A van's rigid rear axle is held fore and aft by links. This is the body of a lower one, without its end eyes.

Requirements:
- It joins two steel eyes, 36 mm outside diameter and 40 mm long, with parallel level axes 296.7 mm apart. Both are welded on.
- Two more such eyes, with their axes along it, are welded under it, 110 and 195 mm from the front axis. They hold the leg of an anti-roll bar, 30.5 mm below the line between the end eyes.
- Push or pull along the link: 3.2 kN at full drive torque.
- When one wheel is fully up and the other fully down, the bar loads the link with a couple of up to 0.5 kN m through those two eyes.
- Road spray, stones and salt.
- Two per van, 2,000 a year.

Bending by the anti-roll bar decides this link, not the axle's push. The couple makes the end eyes react with 500,000 / 296.7 = 1.69 kN, so the moment at the first bar eye is 1.69 kN × 110 mm = 185 N m. A 25 × 3 mm tube has 1,020 mm³, which gives 181 MPa. The push adds 3,200 / 207 = 15 MPa. S355 leaves a margin of about 1.8; S235 would leave little for the welds.

At 25 mm diameter the tube also puts the 36 mm bar eyes exactly 30.5 mm below its axis when they touch it.

The tube is sawn to 268.7 mm, and each end is then cut with a 36 mm hole saw. The hollow end fits round its eye, so the weld runs along a close joint. The tips stay blunt and stand up to 1 mm off the eye, which the weld fills. The link is coated after welding.

The model, in build123d:

```python
"""Lower link."""

import math
from functools import cache
from build123d import *

WHEELBASE = 1730
SILL_Z = 190
MID_X = WHEELBASE / 2
TUBE = 40
BAY_XS = (348, MID_X, WHEELBASE - 348)
EYE_D = 36
CLEVIS_H = 32
ARM_D = 25
ARM_WALL = 3
COPE = 14  # a coped tube ends this far from the middle of its eye
LINK_Z = 190
LOWER_LINK_X, LOWER_LINK_Z = BAY_XS[2] + TUBE / 2 + CLEVIS_H, SILL_Z + TUBE / 2
LOWER_LINK_L = math.hypot(WHEELBASE - LOWER_LINK_X, LOWER_LINK_Z - LINK_Z)
UP = Vector(0, 0, 1)
AFT = Vector(1, 0, 0)
RIGHT = Vector(0, 1, 0)
ON_BASE = (Align.CENTER, Align.CENTER, Align.MIN)
CUT = Mode.SUBTRACT


def at(origin, z=UP, x=None):
    """A place, given by its origin and the ways of its z and x axes."""
    z = Vector(z).normalized()
    x = Vector(x) if x is not None else (RIGHT if abs(z.X) > 0.9 else AFT)
    return Location(Plane(Vector(origin), x - z * x.dot(z), z))


def outline(points, plane=Plane.XY):
    """A polygon; a third number rounds that corner."""
    flat = [p[:2] for p in points]
    if sum(a[0] * b[1] - a[1] * b[0] for a, b in zip(flat, flat[1:] + flat[:1])) < 0:
        flat.reverse()
    with BuildSketch(plane) as sketch:
        Polygon(*flat, align=None)
        for p in points:
            if len(p) > 2 and p[2]:
                fillet(sketch.vertices().sort_by_distance((*p[:2], 0))[0], p[2])
    return sketch.sketch


def turned(profile, mode=Mode.ADD):
    """Revolves a profile of (radius, z) about z."""
    revolve(outline(profile, Plane.XZ), Axis.Z, mode=mode)


def drill(d, mouths, way, depth):
    if mouths:
        with Locations(*[at(mouth, way) for mouth in mouths]):
            Cylinder(d / 2, depth, align=ON_BASE, mode=CUT)


def ring(outside, bore, length):
    with BuildPart() as part:
        turned([(bore / 2, 0), (outside / 2, 0), (outside / 2, length), (bore / 2, length)])
    return part.part


def link(length):
    """A tube along z, coped to two eyes that lie along x."""
    with BuildPart() as tube:
        with Locations((0, 0, COPE)):
            add(ring(ARM_D, ARM_D - 2 * ARM_WALL, length - 2 * COPE))
        drill(EYE_D, [(-ARM_D, 0, z) for z in (0, length)], AFT, 2 * ARM_D)
    return tube.part


@cache
def make_lower_link():
    return link(LOWER_LINK_L)


result = make_lower_link()
```
